In a rover's chain drive, this part joins the reducer to the chain case and holds the pinion shaft's bearings. Distances run along the shaft from the case's middle.

- The chain runs at 16.6 mm and pulls sideways with 6.9 kN at peak.
- Two bearings, 30 x 62 x 16 mm, begin at 46 and 100.
- The part locates in the 76 mm bore of a mounting plate whose outer face is at 97, and reaches through it into the case.
- The shaft's end, 44 mm in diameter, is at 188.
- Reducer: 80 mm spigot, 5 long; four M10 threads on a 100 mm circle. Its screws come from the plate's side.
- Outside diameter up to 127 mm, to clear the screw washers on the plate's outer face.
- Rain, spray and hosing; no water may get in. 48 a year.

What matters is that bearings and reducer share one axis. A single turned piece of 6061-T6 gives that.

The chain pulls outside both bearings, so the nearer one carries 6.9 x 91.5 / 54 = 11.7 kN. To keep that lever short, a 76 mm nose reaches through the plate into the case and holds the first bearing there. A 54 mm bore between the two seats leaves a shoulder for each bearing.

Beyond the bearings the bore opens to 80 mm, which clears the shaft's end and takes the reducer's spigot. The reducer face is at 196, 8 mm past the shaft.

The body is 124 mm in diameter. Four 11 mm holes let the long screws clamp plate, housing and reducer together. An O-ring groove in each end face lies outside those holes, so they need no sealing of their own. Sixteen 12 mm holes between them save weight in the same dry zone.

The part in build123d (millimetres):

```python
"""Bell housing."""

import math
from build123d import *

def sin(degrees):
    return math.sin(math.radians(degrees))


def cos(degrees):
    return math.cos(math.radians(degrees))


def polar(radius, degrees):
    return radius * cos(degrees), radius * sin(degrees)


def circle_of(diameter, count, first=0):
    return [polar(diameter / 2, first + 360 * k / count) for k in range(count)]


CLEAR = {3: 3.4, 4: 4.5, 5: 5.5, 6: 6.6, 8: 9, 10: 11, 12: 13.5, 16: 17.5}  # clearance holes, ISO 273 medium
K7 = 0.009  # off the radius of a bearing's seat in aluminium
WALL_OUT = 82
SPROCKET_Z = 11
SPROCKET_LONG = 35
HUB_Z = SPROCKET_Z + SPROCKET_LONG
BELL_RING = (113, 2)
RING_GROOVE = {2.5: (3.6, 1.9), 2: (2.7, 1.5)}  # width and depth, by cord
PINION_BEARING, PINION_BEARING_Z = (30, 62, 16), (HUB_Z, 100)  # a roller bearing NJ 206 C3 beside the sprocket (11.7 kN at peak, of 36 static) and a 6206-2RS C3 behind it
SLIDE = (146, 132, 15)
BELL_Z = WALL_OUT + SLIDE[2]
BELL_R, BELL_SPIGOT_R, BELL_SEAT, REDUCER_Z = 62, 38, PINION_BEARING[1] / 2 - K7, 196
REDUCER_SPIGOT = (80, 5)
REDUCER_BOLTS = circle_of(100, 4, 45)
BELL_HOLES, BELL_HOLE = [spot for k, spot in enumerate(circle_of(97, 20, 45)) if k % 5], 12  # between the reducer's screws, inside the O-rings, for lightness
BELL_PROFILE = [(BELL_SEAT, HUB_Z + 1, 0.5), (BELL_SPIGOT_R - 0.02, HUB_Z + 1, 1), (BELL_SPIGOT_R - 0.02, BELL_Z), (BELL_R, BELL_Z, 0.5), (BELL_R, REDUCER_Z, 1.5),
                (REDUCER_SPIGOT[0] / 2, REDUCER_Z, 0.5), (REDUCER_SPIGOT[0] / 2, 116), (BELL_SEAT, 116, 0.5), (BELL_SEAT, PINION_BEARING_Z[1]),
                (27, PINION_BEARING_Z[1]), (27, HUB_Z + PINION_BEARING[2]), (BELL_SEAT, HUB_Z + PINION_BEARING[2])]


def chamfered(profile):
    """The corners of a turned profile; a third figure is that corner's chamfer."""
    corners = []
    for before, point, after in zip(profile[-1:] + profile[:-1], profile, profile[1:] + profile[:1]):
        here = Vector(*point[:2])
        steps = [(Vector(*other[:2]) - here).normalized() * point[2] for other in (before, after)] if len(point) > 2 else [Vector()]
        corners += [(round((here + step).X, 4), round((here + step).Y, 4)) for step in steps]
    return corners


def half_section(profile):
    with BuildSketch(Plane.XZ) as sketch:
        Polygon(*chamfered(profile), align=None)
    return sketch.sketch


def groove_section(radius, low, high):
    return half_section([(radius, low), (radius + 80, low), (radius + 80, high), (radius, high)])


def drilling(plane, points, diameter):
    with BuildSketch(plane) as sketch:
        with Locations(*points):
            Circle(diameter / 2)
    return sketch.sketch


def turned(profile, grooves=(), holes=()):
    """A turned piece about z; holes are (points, diameter) and run right through."""
    with BuildPart() as piece:
        revolve(half_section(profile), Axis.Z)
        for groove in grooves:
            revolve(groove_section(*groove), Axis.Z, mode=Mode.SUBTRACT)
        for points, diameter in holes:
            extrude(drilling(Plane.XY, points, diameter), amount=400, both=True, mode=Mode.SUBTRACT)
    return piece.part


def face_groove(ring, face, inward):
    inner, (wide, deep) = ring[0] / 2, RING_GROOVE[ring[1]]
    return half_section([(inner, face), (inner + wide, face), (inner + wide, face + inward * deep), (inner, face + inward * deep)])


with BuildPart() as bell:
    add(turned(BELL_PROFILE, holes=[(REDUCER_BOLTS, CLEAR[10]), (BELL_HOLES, BELL_HOLE)]))
    for face, inward in ((BELL_Z, 1), (REDUCER_Z, -1)):
        revolve(face_groove(BELL_RING, face, inward), Axis.Z, mode=Mode.SUBTRACT)

result = bell.part
```
